This piece joins a robot's upper arm to its shoulder reducer. It swings fast, so weight counts.

Datum: the shoulder axis, x toward the reducer, the arm toward −y, z up.
- Reducer flange: 40 mm across, face at x = 17, seven M5 on a 31.5 mm circle. The eighth place, at z = −15.75, has a 5 mm pin hole.
- Reducer bracket: fixed face at x = 22.
- Arm tube: 38 mm outside, 35 mm bore, begins 38 mm from the axis; four radial M3 screws 8 mm from its end.
- End stop: a pad from x = −9 to 19 and y = 34 to 46 lands from above on the plane z = 0 with 1.6 kN.
- Gauge pin: 5 mm, along x, at y = 38.5, z = −6.1.
- A fixed plate edge lies 50 mm from the axis.
- Torque: 64 N·m peak.
- The arm must come off for repair. 300 a year.

Flange seat, spigot and stop face must agree with each other, so the hub is milled from one piece of 6061, tumbled and anodised.

A 2 mm deep, 40 mm recess centres it on the reducer's flange; a pin pressed into the hub only sets the angle. Friction carries the torque: 64 N·m at 15.75 mm is 4.1 kN, or 580 N for each of seven screws. Their heads are sunk from the free side to leave 17 mm of grip.

The tube is bonded over a spigot 40 mm long and 34.9 mm across, which leaves 0.1 mm on the diameter for glue. The spigot is bored to 28 mm to save weight, and the free side is bevelled.

Behind the axis a tail, 28 mm wide, reaches out to 46 mm. It covers the whole pad and still passes the plate's edge. The gauge pin goes through it. A 6 mm slot by the flange takes a lever for removal.

The part in CadQuery (millimetres):

```python
"""Hub."""

import math
import cadquery as cq


def sind(angle):
    return math.sin(math.radians(angle))


def cosd(angle):
    return math.cos(math.radians(angle))


def polar(radius, angle):
    return radius * cosd(angle), radius * sind(angle)


CLEAR = {2: 2.4, 3: 3.4, 4: 4.5, 5: 5.5, 6: 6.6, 8: 9, 10: 11}
LEAD = 0.5  # lead-in chamfers
BOND = 0.1  # room for glue, on the diameter
DOWEL_D = 5
OUTPUT_D = 40
OUTPUT_CIRCLE = 31.5
GAUGE_R = 39
GAUGE_ANGLE = -9
GAUGE_D = 5
BUFFER_W = 28
TUBE_D, TUBE_BORE = 38, 35
HUB_R, HUB_STUB, HUB_BLEND = 28, 38, 7
HUB_SPIGOT = 40
SPIGOT_BORE = 28
TUBE_SCREW = 8
SPIGOT_R = (TUBE_BORE - BOND) / 2
HUB_RECESS, HUB_GRIP, CAP_BORE = 2, 17, 9.5  # seven M5 hold 130 N m by friction
DIAMOND_SHANK = 7
PRY_W, PRY_DEPTH, PRY_R, PRY_ANGLE = 6, 5, 26, -135  # a slot to lever the hub off its flange
TAIL_R, TAIL_ANGLE, TAIL_BLEND = 46, -26, 6.5  # the hub's tail meets the lower buffer


def hole(points):
    """What a tool takes out below z = 0, from (diameter, depth)."""
    profile = [(0, 0)] + [(d / 2, -z) for d, z in points]
    if points[-1][0]:
        profile.append((0, -points[-1][1]))
    return cq.Workplane("XZ").polyline(profile).close().revolve(360, (0, 0, 0), (0, 1, 0)).val()


def seat(d, depth, lead=LEAD):
    return hole([(d + 2 * lead, 0), (d, lead), (d, depth)])


def reamed(d, depth):
    pilot = d - 0.2
    return hole([(d + 0.6, 0), (d, 0.3), (d, depth), (pilot, depth), (pilot, depth + 1), (0, depth + 1 + 0.3 * pilot)])


def facing(point, way):
    """The place at a point whose z is the way."""
    return cq.Plane(origin=point, normal=way).location


def bolt_circle(diameter, count=4, start=45):
    return [polar(diameter / 2, start + 360 / count * k) for k in range(count)]


HUB_FACE = TUBE_D / 2 - HUB_RECESS  # where it lies on the reducer's flange
HUB_DOWEL, *HUB_SCREWS = bolt_circle(OUTPUT_CIRCLE, 8, -90)  # y, z

half = TUBE_D / 2
neck = -math.sqrt(HUB_R**2 - half**2)  # where the stub leaves the round
hub = (
    cq.Workplane("YZ", origin=(-half, 0, 0))
    .moveTo(-HUB_STUB, -half)
    .lineTo(neck, -half)
    .threePointArc((HUB_R, 0), (neck, half))
    .lineTo(-HUB_STUB, half)
    .close()
    .extrude(TUBE_D)
    .edges("|X")
    .edges(">Y")
    .fillet(HUB_BLEND)
)

# round the free side
bevel = [(-half, half), (HUB_R - 2 * half + 1, HUB_R + 1), (-half, HUB_R + 1)]
side = cq.Workplane("XZ").polyline(bevel).close().extrude(HUB_STUB)
hub = (
    hub.cut(side)
    .cut(side.mirror("XY"))
    .cut(cq.Workplane("XZ").polyline(bevel).close().revolve(180, (0, 0, 0), (-1, 0, 0)))
)

# the tail, with enough of the round to blend into
tip, root = polar(TAIL_R, TAIL_ANGLE), polar(HUB_R, TAIL_ANGLE)
middle = half - BUFFER_W / 2
tail = (
    cq.Workplane("YZ", origin=(half - BUFFER_W, 0, 0))
    .moveTo(0, 0)
    .lineTo(*polar(HUB_R, 45))
    .threePointArc(polar(HUB_R, 22.5), (HUB_R, 0))
    .lineTo(TAIL_R, 0)
    .threePointArc(polar(TAIL_R, TAIL_ANGLE / 2), tip)
    .lineTo(*root)
    .threePointArc(polar(HUB_R, TAIL_ANGLE - 22.5), polar(HUB_R, TAIL_ANGLE - 45))
    .close()
    .extrude(BUFFER_W)
    .edges(
        cq.selectors.NearestToPointSelector((middle, HUB_R, 0))
        + cq.selectors.NearestToPointSelector((middle, *root))
    )
    .fillet(TAIL_BLEND)
)
hub = hub.union(tail)

# what goes into the arm tube
spigot = (
    cq.Workplane("XZ", origin=(0, -HUB_STUB, 0))
    .circle(SPIGOT_R)
    .extrude(HUB_SPIGOT)
    .faces("<Y")
    .chamfer(LEAD)
    .faces("<Y")
    .workplane()
    .hole(SPIGOT_BORE)
)
hub = hub.union(spigot)
for x, z in [(1, 0), (0, 1), (-1, 0), (0, -1)]:
    place = facing((SPIGOT_R * x, -HUB_STUB - TUBE_SCREW, SPIGOT_R * z), (x, 0, z))
    hub = hub.cut(cq.Workplane(obj=seat(3, 5).moved(place)))

hub = hub.cut(cq.Workplane(obj=seat(OUTPUT_D, HUB_RECESS).moved(facing((half, 0, 0), (1, 0, 0)))))
hub = (
    hub.copyWorkplane(cq.Workplane("ZY", origin=(-half, 0, 0)))
    .pushPoints([(z, y) for y, z in HUB_SCREWS])
    .cboreHole(CLEAR[5], CAP_BORE, half + HUB_FACE - HUB_GRIP, TUBE_D)
)
dowel = reamed(DOWEL_D, DIAMOND_SHANK).moved(facing((HUB_FACE, *HUB_DOWEL), (1, 0, 0)))
gauge = seat(GAUGE_D, TUBE_D, 0.3).moved(facing((half, *polar(GAUGE_R, GAUGE_ANGLE)), (1, 0, 0)))
hub = hub.cut(cq.Workplane(obj=dowel)).cut(cq.Workplane(obj=gauge))

pry = (
    cq.Workplane("YZ", origin=(half, 0, 0))
    .center(*polar(PRY_R + PRY_W, PRY_ANGLE))
    .slot2D(3 * PRY_W, PRY_W, PRY_ANGLE)
    .extrude(-PRY_DEPTH)
)
result = hub.cut(pry)
```
